Design the single back leg of a folding easel, 10,000 a year. Distances run down the leg from its hinge axis.

- Hinge: an M5 bolt between steel ears 30.8 mm apart. A steel plate lies 19 mm in front of the axis, parallel to the frame.
- Folded, the leg must lie flat on a block whose face is 9 mm in front of the axis.
- In normal use the axis is 1,047 mm above the floor and the leg stands 12 degrees from plumb.
- Two links, one against each edge of the leg, share an M5 bolt across it. The bolt is at 188.5 mm when folded and moves up to 143.5 mm at 40 degrees of opening, where the leg must stop even if the bolt's nut is slack.
- Tightening that nut locks any angle between.
- A knock of 40 N, square to the leg, can hit the foot at full opening.

A slot does both jobs the bolt asks for: it lets the angle vary, and its end is the stop. I cut it from edge to edge, 6 mm wide and 53 mm long. The upper end sits at 141 mm, so the 5 mm bolt lands on it at 40 degrees; the lower end leaves 3 mm to spare when folded.

The leg is planed pine, 30 mm wide to fill the ears and 18 mm thick, so that half of it reaches the block. That leaves 6 mm of wood on each side of the slot. A knock of 40 N bends it there with 40 x 925 = 37 N m, about 25 MPa on 1,500 mm³.

Above the axis I leave 16 mm. The head's corner then swings at 18.4 mm and clears the plate. The leg reaches 1,068 mm below the axis, which meets the floor at the normal stance. The slot is routed half way from each edge, to keep the cutter short.

CAD program (CadQuery, mm):

```python
"""Rear leg."""

from math import cos, radians, sin, sqrt, tan
import cadquery as cq

LEAN = 14
W, T = 30, 18  # section of the leg; the frame is as thick
EDGE_R = 3
UPPER_AT = 1085
BOLT_D = 5
BOLT_HOLE = 5.5
SPREAD = 26  # between frame and rear leg, as set
SPREAD_MAX = 40  # the frame then leans 20 degrees
PIVOT_BACK = 21  # pivot bolt behind the frame's back
REAR_HEAD = 16  # leg above its pivot
PIVOT_HIGH = EDGE_R + (UPPER_AT - EDGE_R) * cos(radians(LEAN)) - (PIVOT_BACK + EDGE_R) * sin(radians(LEAN))
REAR_L = PIVOT_HIGH / cos(radians(SPREAD - LEAN)) - T / 2 * tan(radians(SPREAD - LEAN))
STAY_DROP = 60  # the links' upper bolt, in the frame, below the pivot
STAY_OFFSET = PIVOT_BACK + T / 2
LINK_PITCH = 132
SLOT_W, SLOT_SPARE = 6, 3


def stay_reach(spread):
    """From the pivot down the rear leg to the sliding bolt."""
    a = radians(spread)
    across = STAY_DROP * sin(a) + STAY_OFFSET * cos(a)
    return STAY_DROP * cos(a) - STAY_OFFSET * sin(a) + sqrt(LINK_PITCH**2 - across**2)


SLOT_X = (stay_reach(0) + SLOT_SPARE + stay_reach(SPREAD_MAX)) / 2
SLOT_L = stay_reach(0) + SLOT_SPARE - stay_reach(SPREAD_MAX) + BOLT_D


def batten(start, end, width=W, thick=T, radius=EDGE_R):
    """Planed stock with eased edges, along x."""
    return (
        cq.Workplane("YZ", origin=(start, 0, 0))
        .rect(width, thick)
        .extrude(end - start)
        .edges("|X")
        .fillet(radius)
    )


openings = (
    cq.Workplane("XZ")
    .circle(BOLT_HOLE / 2)
    .moveTo(SLOT_X, 0)
    .slot2D(SLOT_L, SLOT_W)
    .extrude(W, both=True)
)

result = batten(-REAR_HEAD, REAR_L).cut(openings)
```
